Each leg of a robot's lift is a knee made of two equal links, one above the other. The lower pivot is fixed, the upper one rises straight above it from 100 to 160 mm, and the knee points backward, where nothing may reach more than 95 mm behind the pivots. Every joint turns on a 16 mm pin in a dry flanged bush of 18 mm outside diameter, 12 mm long with its 1 mm flange. A leg carries 1 kN vertically when lowered and 1.7 kN when raised, pushing or pulling, indoors and without grease; 8,000 links are needed a year.

Two links must span 160 mm without going straight, or the knee could flip. With 88 mm between centres they still stand at 65° at the top. At the bottom they lie at 35°, with the knee 72 mm back; its 15 mm eye radius brings that to 87 mm, inside the limit.

The flattest position doesn't govern: 1 kN / sin 35° is 1.7 kN along the link, and 1.7 kN / sin 65° is 1.9 kN. The eyes keep 6 mm of steel round the bush, so the pull there is about 1,900 / (2 × 6 × 12) = 13 MPa. The 20 mm waist has still less.

A flat shape in this number is laser-cut from 12 mm S355, and the two bores are reamed for the bushes. Their mouths are chamfered 1 mm, to clear the radius under each flange.

CAD program (build123d, mm):

```python
"""Lift link."""

from build123d import *

bush_d = 18
bush_root = 1
lead_in = 0.5
link_l = 88
link_t = 12
eye_r = 15
link_waist = 20
ADD = Mode.ADD
CUT = Mode.SUBTRACT


def polygon(points, plane=Plane.XY, r=0):
    clockwise = sum(a[0] * b[1] - a[1] * b[0] for a, b in zip(points, points[1:] + points[:1])) < 0
    with BuildSketch(plane) as section:
        Polygon(*(points[::-1] if clockwise else points), align=None)
        if r:
            fillet(section.vertices(), r)
    return section.sketch


def revolved(points, at, plane=Plane.XY):
    """A profile of (radius, z) revolved at each place."""
    solid = Solid.revolve(polygon(points, Plane.XZ).face(), 360, Axis.Z)
    return [plane.location * Pos(*p) * solid for p in at]


def turned(points, at=((0, 0),), plane=Plane.XY, mode=ADD):
    add(revolved(points, at, plane), mode=mode)


def seat(d, z0, z1, at=((0, 0),), plane=Plane.XY, mouths=(1, 1), c=lead_in):
    """A reamed or bored hole with lead-in chamfers."""
    r = d / 2
    low = [(r + c, z0), (r, z0 + c)] if mouths[0] else [(r, z0)]
    high = [(r, z1 - c), (r + c, z1)] if mouths[1] else [(r, z1)]
    turned([(0, z0), *low, *high, (0, z1)], at, plane, CUT)


def link_blank(centres):
    with BuildSketch() as blank:
        with Locations((centres / 2, 0)):
            Rectangle(centres, link_waist)
        with Locations((0, 0), (centres, 0)):
            Circle(eye_r)
        fillet([v for v in blank.vertices() if abs(abs(v.Y) - link_waist / 2) < 0.01], 12)
    return blank.sketch


centres = link_l

with BuildPart() as part:
    extrude(link_blank(centres), link_t)
    seat(bush_d, 0, link_t, [(0, 0), (centres, 0)], c=bush_root)

result = part.part
```
